Seal the joint between a robot's cast elbow and the pear-shaped cover over its motor, 300 times a year, against paper dust from outside and traces of grease within. Both rims are machined flat and follow two circles joined by tangents, one about the elbow axis and one about a point 123 mm away at 20°: the housing's rim runs from radius 84 to 91.1 mm on the first and 54 to 61.1 mm on the second, and the cover's is nearly the same. Seven M5 screws pass through 16 mm bosses on the cover, at radius 99 mm and 75°, radius 92 mm and 122, 172, 235 and 295°, and, about the second centre, radius 62 mm and −40 and 85°.

Both faces are machined, so a thin sheet seals them and lets the screws keep their tension. Oil-proof fibre jointing 0.5 mm thick does this; a soft foam would creep out from between such narrow rims.

The frame is a band 7 mm wide, from radius 84 to 91 mm round the elbow axis and from 54 to 61 mm round the lobe. That uses the whole rim without showing outside.

The screws stand on the band's outer edge, and plain holes there would break out. Each therefore gets a round ear of 16 mm, the size of the cover's boss, with a 5.5 mm hole. At least 5 mm of sheet is left between every hole and the room inside, so no screw opens a path through the seal.

Ears, holes and window are cut in one stroke by a steel-rule die, which can follow this outline as cheaply as a plain one.

The model, in CadQuery:

```python
"""J3 cover gasket."""

import math
import cadquery as cq

CLEAR = 5.5  # M5
SEAL_T = 0.5  # fibre gaskets under the covers of the moving links


def polar(radius, angle, centre=(0, 0)):
    return centre[0] + radius * math.cos(math.radians(angle)), centre[1] + radius * math.sin(math.radians(angle))


J3_MOTOR_ANGLE = 20
PEAR_LOBE = polar(123, J3_MOTOR_ANGLE)
PEAR = [(0, 0, 93), (*PEAR_LOBE, 63)]
PEAR_Y = 92
PEAR_POINTS = [polar(99, 75), *[polar(92, a) for a in (122, 172, 235, 295)],
               *[polar(62, a, PEAR_LOBE) for a in (-40, 85)]]
EAR = 16  # the diameter of the lobes round the screws

sheet = cq.Workplane("XZ", origin=(0, PEAR_Y, 0))


def pear(inset):
    """Two arcs and their common tangents, inset from the edge of the cover."""
    (u0, v0, r0), (u1, v1, r1) = PEAR
    spread = math.degrees(math.acos((r0 - r1) / math.hypot(u1 - u0, v1 - v0)))
    low, high = J3_MOTOR_ANGLE - spread, J3_MOTOR_ANGLE + spread
    big, small = r0 - inset, r1 - inset
    return (
        sheet.moveTo(*polar(big, high))
        .threePointArc(polar(big, J3_MOTOR_ANGLE + 180), polar(big, low))
        .lineTo(*polar(small, low, PEAR_LOBE))
        .threePointArc(polar(small, J3_MOTOR_ANGLE, PEAR_LOBE), polar(small, high, PEAR_LOBE))
        .close()
        .extrude(-SEAL_T)
    )


ears = sheet.pushPoints(PEAR_POINTS).circle(EAR / 2).extrude(-SEAL_T)
holes = sheet.pushPoints(PEAR_POINTS).circle(CLEAR / 2).extrude(-SEAL_T)

result = pear(2).union(ears).cut(pear(9)).cut(holes)
```
